This is the housing of a 10 A outlet to IEC 60320 sheet F, twelve to a rack power unit. Measure from the centre of its panel opening, on the outer face, with y up. The opening is 25.2 x 33.4 mm, upright, in coated sheet 1.35 mm thick, and the next outlet is 28.75 mm away. The plug needs a core of 15.8 x 23 mm in a keyed groove of 22.8 x 31 mm, 18 mm deep, with pins at (2, 7), (2, -7) and (-2, 0). Behind each pin sits a sprung contact 4.4 mm wide and 4 mm high, its foot 16.5 mm behind the datum and its solder tab 5.2 mm to the side. A 2.5 mm cap with four 2.6 mm holes, 19.2 x 12 mm apart, shuts the contacts in. Plugs pull and push with up to 50 N. No finger may reach the contacts at 240 V. Dry rooms; 240,000 a year.

At 240,000 a year the housing is an injection moulding, in black V0 PA6 with 0.5° of draft. The 28.75 mm pitch leaves no room for screws beside the opening, so two snap arms hold it, formed by two slides in the mould.

Each arm is 11 mm wide, rooted 11 mm behind the panel, with its free end towards the sheet. The barb catches 0.8 mm of sheet. Its face slopes from 1.3 to 1.55 mm behind the bezel, so it wedges on the 1.35 mm sheet and takes up end play. The hold under 50 N relies partly on friction and must be tested.

The bezel is 28.2 x 35 mm and 3 mm thick. The core's front wall is also 3 mm, and keeps the contacts behind slots of 4.6 x 2.4 mm. Three pockets open to the rear, each with a side slit for the tab, whose front end takes the pull on the contact. Hollows lighten the core between them. Four 2.4 mm pegs pass through the cap and are heat-staked to heads 4.4 mm across and 1.2 mm high. The cap's 2.6 mm holes would not pass such heads, so the pegs are moulded straight and 6.5 mm long, and the 4 mm standing out behind the cap fills the heads.

CAD program (CadQuery, mm):

```python
"""C13 body as moulded, its pegs still straight; they are staked once the cap is on."""

import math
import cadquery as cq

DRAFT = 0.5
BEZEL = 3
LEAD_IN = 0.3
FLOOR, CAP_T, PLAY, END_PLAY = 1.5, 2.5, 0.15, 0.1
POCKET_H, POCKET_PLAY = 5.8, 0.35


class C13:  # IEC 60320 sheet F, 10 A
    bezel, groove, core, keys, depth = (28.2, 35, 0.8), (22.8, 31, 3), (15.8, 23, 2.5), (7, 5), 18
    pins, slot = [(2, 7), (2, -7), (-2, 0)], (4.6, 2.4)
    wall, pegs = 1, (19.2, 12)
    hollows = [(4.1, 0, 4.4, 5.4), (-3.6, 5.6, 3.2, 2.8), (-3.6, -5.6, 3.2, 2.8)]
    leaf, hands = 4.4, (-1, -1, 1)


SLIT, KEY_R = 1, 2
ARM_W = 11
ARM_L = 11
BARB = 1
GRIP = (1.3, 1.55)  # a barb's face slopes from the wall to its tip, and so wedges behind the coated sheet of 1.35
PEG_D = 2.4
PEG_HEAD = (4.4, 1.2)  # as staked
STRIP = 0.76
SOCKET_H = 4
RELIEF = 0.8
NECK_W = 2.7
NECK_Z = (2, 5)
TAB_Y = (SOCKET_H - STRIP) / 2


def pocket(o):
    """From the panel's face back to an outlet's cap."""
    return o.depth - BEZEL + FLOOR


def outline(w, h, r, key=0, grow=0):
    """A connector's section. Two chamfers on the earth side key a C13."""
    if not key:
        return cq.Sketch().rect(w + 2 * grow, h + 2 * grow).vertices().fillet(r + grow).reset()
    x, y = w / 2 + grow, h / 2 + grow
    key += grow * (2 - math.sqrt(2))  # keeps the wall even along the chamfers
    points = [(x, -y), (x, y), (key - x, y), (-x, y - key), (-x, key - y), (key - x, -y), (x, -y)]
    return (
        cq.Sketch()
        .polygon(points)
        .vertices("not >X")
        .fillet(KEY_R + grow)
        .reset()
        .vertices(">X")
        .fillet(r + grow)
        .reset()
    )


def drafted(section, start, end):
    """A section drawn from z = start to z = end, narrowing by the draft."""
    return cq.Workplane("XY", origin=(0, 0, start)).placeSketch(section).extrude(end - start, taper=DRAFT)


def groove(o):
    """The room for the plug's shroud."""
    floor = BEZEL - o.depth
    room = drafted(outline(*o.groove, o.keys[0]), BEZEL, floor)
    return room.cut(drafted(outline(*o.core, o.keys[1]), floor, BEZEL))


def outlet(o):
    """An outlet's bezel, groove, core, three contact pockets and four pegs for the cap."""
    peg_l = CAP_T + PEG_HEAD[1] * (PEG_HEAD[0] / PEG_D) ** 2  # what stands out behind the cap fills the head
    reach = o.leaf / 2 + RELIEF + NECK_W + PLAY
    back = -pocket(o)
    body = (
        cq.Workplane("XY")
        .placeSketch(outline(*o.bezel))
        .extrude(BEZEL)
        .union(drafted(outline(*o.groove, o.keys[0], o.wall), 0, back))
        .cut(groove(o))
    )
    for (x, y), hand in zip(o.pins, o.hands):
        room = drafted(outline(o.leaf + 2 * POCKET_PLAY, POCKET_H, 0.4), back, 0)
        neck = drafted(outline(reach, STRIP + 2 * PLAY, 0.2), back, back + NECK_Z[1] + END_PLAY)
        body = body.cut(room.translate((x, y, 0)))
        body = body.cut(neck.translate((x + hand * reach / 2, y + TAB_Y, 0)))
    for x, y, w, h in o.hollows:
        body = body.cut(drafted(outline(w, h, 0.8), back, 0).translate((x, y, 0)))
    body = body.cut(cq.Workplane("XY").pushPoints(o.pins).rect(*o.slot).extrude(BEZEL))
    body = body.edges(">Z").chamfer(LEAD_IN)
    pegs = cq.Workplane("XY", origin=(0, 0, back)).rarray(*o.pegs, 2, 2).circle(PEG_D / 2).extrude(-peg_l)
    return body.union(pegs)


housing = outlet(C13)
side = C13.groove[0] / 2 + C13.wall
length = ARM_L

inner, outer = ARM_W / 2, ARM_W / 2 + SLIT
slit = (
    cq.Workplane("YZ", origin=(side, 0, 0))
    .polyline([
        (outer, 0), (outer, -length), (inner, -length), (inner, -GRIP[0]),
        (-inner, -GRIP[0]), (-inner, -length), (-outer, -length), (-outer, 0),
    ])
    .close()
    .extrude(-2 * SLIT)
)

root, tip = side - BARB / 2, side + BARB
barb = (
    cq.Workplane("XZ")
    .polyline([(root, -GRIP[0]), (root, -length), (tip, -GRIP[0] - BARB), (tip, -GRIP[1]), (side, -GRIP[0])])
    .close()
    .extrude(ARM_W / 2, both=True)
)

body = housing.cut(slit).cut(slit.mirror("YZ")).union(barb).union(barb.mirror("YZ"))

result = body
```
